Both ends of two steering struts on an underwater vehicle need a fork to hold their rod ends: four forks a year, all in sea water.

The rod end has an eye 22 mm across and 6.5 thick. Its ball is 14 wide with a 6 mm bore, and its centre must stand 25 mm above the plate the fork sits on. An M6 screw 25 long goes through the ball. Two M5 screws come through the plate from behind, 12 apart, in line with the ball's screw.

A strut pushes or pulls with up to 1,300 N. It turns freely about the ball's screw and also leans up to 18° sideways.

Sideways lean decides the gap. At 18° the tilted eye needs 11 sin 18° + 3.25 cos 18° = 6.5 mm to each side of its centre, and a slot as wide as the ball gives 7. So the ears clamp the ball and still clear the eye.

The ears differ. One is 5 thick and drilled through; the other is 6 thick and tapped M6, which makes 25 in all. The screw therefore ends flush and needs no nut. At an 18° lean, 1,300 N pushes the ears sideways with 400 N. Shared by both, 12.5 mm above the slot's floor, that bends the thinner one with about 30 MPa.

The slot's floor is 12.5 above the plate, which leaves 1.5 under the eye. It also gives the foot enough depth for two blind M5 threads of 8.5. The corners of the slot are 3.5 in radius, to suit a cutter.

At four a year I mill the fork from 6061 bar, 20 wide and 34 high, and anodise it.

CAD program (OpenSCAD, mm):

```openscad
// Clevis.

$fn = 96;
eps = 0.01;

CLEVIS_W = 20;
CLEVIS_H = 34;
CLEVIS_GAP = 14;
CLEVIS_EARS = [6, 5];
CLEVIS_BALL = 25;
CLEVIS_BOLTS = [-6, 6];
CLEVIS_SIDES = [-CLEVIS_GAP / 2 - CLEVIS_EARS[0], CLEVIS_GAP / 2 + CLEVIS_EARS[1]];  // the tapped ear is the thicker

M5_PITCH = 0.8;
M6_CLEAR = 6.6;


// A hole of diameter d through so much wall, up along z.
module through(d, wall) {
    translate([0, 0, -eps])
        cylinder(d = d, h = wall + 2 * eps);
}


// A blind hole threaded for the length reach, up along z.
module tapped(m, pitch, reach, depth) {
    r = (m - pitch) / 2;
    rotate_extrude()
        polygon([
            [0, -eps], [m / 2, -eps], [m / 2, reach], [r, reach],
            [r, depth], [0, depth + 0.6 * r]
        ]);
}


// x along its bolt, y up from its foot.
module clevis_outline() {
    difference() {
        translate([CLEVIS_SIDES[0], 0])
            square([CLEVIS_SIDES[1] - CLEVIS_SIDES[0], CLEVIS_H]);
        translate([-CLEVIS_GAP / 2, CLEVIS_BALL - 12.5])
            offset(r = 3.5) offset(delta = -3.5)
                square([CLEVIS_GAP, 40]);
    }
}


module clevis() {
    difference() {
        linear_extrude(CLEVIS_W, center = true)
            clevis_outline();

        // A clearance hole for the screw M6
        translate([CLEVIS_SIDES[1], CLEVIS_BALL, 0])
            rotate([0, -90, 0])
                through(M6_CLEAR, CLEVIS_EARS[1]);

        // M6 thread through the thicker ear
        translate([CLEVIS_SIDES[0], CLEVIS_BALL, 0])
            rotate([0, 90, 0])
                through(6, CLEVIS_EARS[0]);

        // M5 threads in the foot
        for (x = CLEVIS_BOLTS)
            translate([x, 0, 0])
                rotate([-90, 0, 0])
                    tapped(5, M5_PITCH, reach = 8.5, depth = 10.2);
    }
}


clevis();
```
